- Job: anchor the free end of a gearbox's torque arm to the chassis of a panel handling cart.
- Datum: the corner where the vertical face of a 100 mm square cross tube (4 mm wall) meets the top of a 4 mm floor plate. The tube rises 90 mm above that plate, with 6 mm corner radii.
- The arm ends in a rubber bush with a steel core, 18 mm outside, 10.2 mm bore, 20 mm long. Its axis is parallel to the tube, 58 mm out from the tube's face and 55 mm above the plate.
- The core's end face bears on this part. A screw through the core, put in from the arm's side, must be held.
- Load: 2.0 kN at the drive's peak, up or down, within 12° of vertical.
- Dusty building sites; 30 a year.

The load is small, but it arrives on a screw that stands out from the part, so thread length and a stiff root matter more than area.

I cut the web from 15 mm S355 plate by laser and weld it to both the floor plate and the tube. Fifteen millimetres gives an M10 thread 1.5 diameters of hold, so no nut is needed behind. Tightened on the steel core, the screw carries the 2 kN by friction and isn't worked in bending.

It reaches 98 mm out at the foot and 73 at the top, with a sloping free edge that leaves about 22 mm of steel from the thread's centre. The top stops at 80 mm, on the flat of the tube and below its rounded corner. An 8 mm chamfer at the inner corner clears the weld between plate and tube. It is powder-coated with the chassis, but with the thread plugged and a 20 mm circle round it masked on the arm's side. The tightened screw stretches by less than 0.1 mm, and paint creeping under the core would use that up and let the joint slip.

CAD program (build123d, mm):

```python
"""Gearbox web. Takes the end of the torque arm.

Drawn in the machine's coordinates: x runs out from the tube's face and y runs up, with the
corner of tube and floor plate at (-198, 400). The bush's core bears on the face z = 0.
"""

from build123d import *

LEG_Z = 390
BELLY_T = 4
CROSS = 100
CROSS_YS = (-248, 605)
CROSS_TOP = LEG_Z + CROSS
BAY_FRONT = CROSS_YS[0] + CROSS / 2
WEB_T = 15
ARM_END = (-140, 455)
CUT = Mode.SUBTRACT
ORIGIN = ((0, 0),)


def outline(*corners, mode=Mode.ADD):
    area = sum(p[0] * q[1] - q[0] * p[1] for p, q in zip(corners, corners[1:] + corners[:1]))
    Polygon(*(corners if area > 0 else corners[::-1]), align=None, mode=mode)


def discs(d, spots=ORIGIN, mode=Mode.ADD):
    with Locations(*spots):
        Circle(d / 2, mode=mode)


def holes(d, spots=ORIGIN):
    discs(d, spots, CUT)


BELLY_TOP = LEG_Z + 6 + BELLY_T

with BuildPart() as piece:
    with BuildSketch():
        outline((BAY_FRONT, BELLY_TOP + 8), (BAY_FRONT + 8, BELLY_TOP), (ARM_END[0] + 40, BELLY_TOP), (ARM_END[0] + 15, CROSS_TOP - 10), (BAY_FRONT, CROSS_TOP - 10))
        holes(10, [ARM_END])
    extrude(amount=WEB_T)

result = piece.part
```
